Air enters a blower from a 38 mm gap beside it and has to turn into the eye of a spinning wheel. This part guides it in, and limits what leaks back between wheel and housing.

Depths run inward from the outer face of the housing's inlet plate.

- Plate: 168 mm hole; four 3.1 mm rivet holes on a 184 mm circle, at 45°.
- Wheel: 2,800 rpm, eye 160 mm across. Its front ring lies 6.6 to 7.8 mm deep, and the blades start at 167 mm diameter behind it. The wheel may run up to 0.7 mm off the hole's axis.
- A flat finger guard, 200 mm across, lies on top and shares the rivets.
- Flow: 0.106 m³/s of damp, coarsely filtered room air.
- 600 a year; dedicated press tools only above 10,000.

The throat is 152 mm, which matches the gap that feeds it: π × 152 × 38 = 18,100 mm², the same as π/4 × 152².

A collar 155 mm across the outside reaches about 9.6 mm deep, so it passes through the wheel's front ring and ends nearly 2 mm behind it. Air that leaks back has to turn through a gap of 2.5 mm all round. With the wheel 0.7 mm off centre, 1.8 mm remains, so nothing rubs.

The entry is rounded with a 7 mm radius on the air side, because the air arrives sideways and would break away from a sharp edge. Behind it the bend is 167 mm across and clears the plate's 168 mm hole.

The 200 mm flange gives the guard a flat seat, with the four rivet holes near the middle of its width.

It is spun from 1 mm galvanised steel, then the throat is cut out and the rivet holes drilled. At 600 a year a press tool is ruled out.

The model, in OpenSCAD:

```openscad
// Inlet ring.

$fn = 360;

SHEET = 1;
RIVET_HOLE = 3.1;
TIGHT_SPUN_R = 2;
INLET_THROAT = 152;
INLET_FLANGE = 200;
INLET_DEPTH = 10;
INLET_BELL = 6;
INLET_RIVET_R = 92;

eps = 0.01;

function arc(centre, r, from, to, steps = 24) =
    [for (k = [0 : steps])
        let (a = from + (to - from) * k / steps)
        centre + r * [cos(a), sin(a)]];

module rod(d, z0, z1) {
    translate([0, 0, z0]) cylinder(d = d, h = z1 - z0);
}

// Round holes on a circle, reaching depth to either side of z = 0.
module holes(radius, count, start, d, depth = 4) {
    for (k = [0 : count - 1])
        rotate([0, 0, start + 360 * k / count])
            translate([radius, 0, 0])
                cylinder(d = d, h = 2 * depth, center = true);
}

// The bell mouth as it is spun, before its floor is cut out.
module inlet_dish() {
    side = INLET_THROAT / 2 + 1.5 * SHEET;
    floor_bend = [side - SHEET - TIGHT_SPUN_R, -INLET_DEPTH + SHEET + TIGHT_SPUN_R];
    bell_bend = [side + INLET_BELL, -INLET_BELL];

    rotate_extrude()
        polygon(concat(
            [[INLET_THROAT / 4, -INLET_DEPTH]],
            arc(floor_bend, TIGHT_SPUN_R + SHEET, -90, 0),
            arc(bell_bend, INLET_BELL, 180, 90),
            [[INLET_FLANGE / 2, 0], [INLET_FLANGE / 2, SHEET]],
            arc(bell_bend, INLET_BELL + SHEET, 90, 180),
            arc(floor_bend, TIGHT_SPUN_R, 0, -90),
            [[INLET_THROAT / 4, -INLET_DEPTH + SHEET]]
        ));
}

difference() {
    inlet_dish();
    rod(INLET_THROAT, -INLET_DEPTH - eps, 0);
    holes(INLET_RIVET_R, 4, 45, RIVET_HOLE);
}
```
